Design the core of a wheel hub that turns on a fixed 25 mm axle in a combat robot; two a year are wanted. Measured outward from the hub's inner end, the axle's spacers hold the bearings' outer faces at 0 and 205 mm. The bearings are 25 × 52 × 15. A steel flange with a 61.5 mm bore is welded on and occupies 44 to 62 mm. A sprocket and its spacer, bored 61.1 mm, slide on from the inner end up to the flange. The wheel, with a 76 mm bore, comes on from the outer end. Its tread covers 43 to 193 mm, and a landing may put 4.4 kN anywhere on it. The hub runs at up to 163 rpm, indoors and dry.

With bearing centres at 7.5 and 197.5 mm, the whole tread lies between them. Even a landing at 193 mm loads the outer bearing with 4.4 × 185.5 / 190 = 4.3 kN, below the roughly 7.8 kN static rating of a 6205.

S355 welds readily to the flange. The tube is turned from thick-walled stock: 61 mm outside for the first 62 mm, so that sprocket, spacer and flange slide on, then 63 mm. The 1 mm step stops the flange in its place for welding.

The 47 mm bore leaves a 2.5 mm shoulder behind each bearing. The seats are 51.98 mm, a tight fit, because the outer rings turn with the wheel and would creep in a loose one. Bending is mild: 4,300 N × 135.5 mm / 16,900 mm³ = 34 MPa just outside the flange. Paint follows the welding, with the seats masked, and also the outside from the inner end to the flange, 0 to 44 mm: sprocket and spacer have only 0.05 mm of room per side there, which a coat of paint would fill.

The model, in CadQuery:

```python
"""Hub tube."""

import cadquery as cq

LEAD_IN = 0.5
MOUNT_Y = 428
HUB_IN_Y = 372
HUB_OUT_Y, HUB_D = 577, 63
HUB_BORE = 47
HUB_BEARING = (25, 52, 15)  # 6205
HUB_SEAT = 51.98  # N7
PILOT_H = 6
HUB_NECK_D = 61

HUB_L, HUB_NECK_L = HUB_OUT_Y - HUB_IN_Y, MOUNT_Y + PILOT_H - HUB_IN_Y

tube = (
    cq.Workplane("XY")
    .circle(HUB_NECK_D / 2)
    .extrude(HUB_NECK_L)
    .faces(">Z")
    .workplane()
    .circle(HUB_D / 2)
    .extrude(HUB_L - HUB_NECK_L)  # its shoulder places the flange for welding
    .faces("<Z or >Z")
    .edges()
    .chamfer(2 * LEAD_IN)
)
tube = tube.faces(">Z").workplane().hole(HUB_BORE)
for end in ("<Z", ">Z"):
    tube = tube.faces(end).workplane().hole(HUB_SEAT, HUB_BEARING[2])
tube = tube.faces("<Z or >Z").edges(cq.selectors.RadiusNthSelector(0)).chamfer(LEAD_IN)

result = tube
```
